Patch cords run sideways along the front of a rack panel, and this part holds the bundle at one point. Four go on each panel, so 12,000 are needed a year.

Take the middle of its seat on the panel's front face as datum.

- The seat is flat 1.5 mm mild steel sheet, free for 15 mm to either side. The panel's edges lie 43.9 mm above and below, and the part must stay within them.
- It may reach 78 mm forward.
- It holds 60 cords of 6 mm at no more than half fill.
- A cord goes in and out from the front with its plugs on, without force. A straight forward pull must not release it.
- A 30 N downward knock at the front leaves no permanent bend.
- Nothing sharp touches the jackets, and no fastener heads stand among the cords.
- Indoor use; tooling 2,000 dollars at most.

Sixty cords at half fill need 3,400 mm². A ring 86 mm high, with arms of 70 and 56 mm, encloses about 4,750.

The unequal arms put the two fingers in different planes, 12 mm apart, with tips that overlap by 10 mm. A cord slips down between them, but a straight pull always meets one.

The knock puts 30 N × 68 mm = 2,040 N·mm on the lower root bend. In 16 by 2 mm strip that is about 230 MPa inside the bend, two thirds of the yield of S355. At 1.5 mm thick it would yield.

A die able to release such a closed shape would need side cams, so a CNC strip bender makes it, with one 3 mm inside radius throughout. The back leg is flat for spot welding, which leaves no heads inside. Rolled 0.5 mm edges spare the jackets along the strip. They stop where it is cut: left square, the tips' 5 mm corners and ends would have no rounding at all, and each cord rubs past them on its way in. So the tips' edges are ground to 0.5 mm too, on both faces. The first rings' tips are still to be tested on cords.

The model, in FreeCAD:

```python
"""Ring. Origin: the middle of the back leg's face that lies on the panel."""

import FreeCAD as App
import Part
from FreeCAD import Vector

RING_T = 2  # a 30 N knock on the finger stresses the root bend to two thirds of yield; gauge
RING_BEND_R = 3
RING_BEND_OUT = RING_BEND_R + RING_T
RING_W = 16  # leaves 8 from each spot weld to the edge
RING_EDGE_R = 0.5  # the strip comes with rolled edges; the tips are ground to match
RING_H = 86
LOWER_ARM = 70
UPPER_ARM = 56
FINGER = 48
TIP_R = 5
TOL = 1e-4


def bend_edges(shape, height):
    """Edges across the strip's width at this height above and below the middle."""
    return [
        edge for edge in shape.Edges
        if abs(edge.CenterOfMass.x) < TOL and abs(abs(edge.CenterOfMass.z) - height) < TOL
    ]


top, bottom = RING_H / 2, -RING_H / 2
outline = [
    # Outside of the strip: hanging finger, upper arm, back leg, lower arm, rising finger
    (-UPPER_ARM, top - FINGER), (-UPPER_ARM, top), (0, top),
    (0, bottom), (-LOWER_ARM, bottom), (-LOWER_ARM, bottom + FINGER),
    # Inside of the strip, the other way round
    (-LOWER_ARM + RING_T, bottom + FINGER), (-LOWER_ARM + RING_T, bottom + RING_T),
    (-RING_T, bottom + RING_T), (-RING_T, top - RING_T),
    (-UPPER_ARM + RING_T, top - RING_T), (-UPPER_ARM + RING_T, top - FINGER),
]
points = [Vector(-RING_W / 2, y, z) for y, z in outline]
ring = Part.Face(Part.makePolygon(points + points[:1])).extrude(Vector(RING_W, 0, 0))
ring = ring.makeFillet(RING_BEND_R, bend_edges(ring, top - RING_T))
ring = ring.makeFillet(RING_BEND_OUT, bend_edges(ring, top))

# Round corners at the tips: the only short edges along Y
ring = ring.makeFillet(TIP_R, [edge for edge in ring.Edges if edge.Length < 2 * RING_T])

# Rounded edges spare the cords' jackets; the fillet follows the strip's outline on around both tips
side_edges = [
    edge for edge in ring.Edges
    if abs(edge.CenterOfMass.x) > RING_W / 2 - TOL and edge.Length > 2 * RING_T
]
ring = ring.makeFillet(RING_EDGE_R, side_edges)

result = ring
Part.show(result)
```
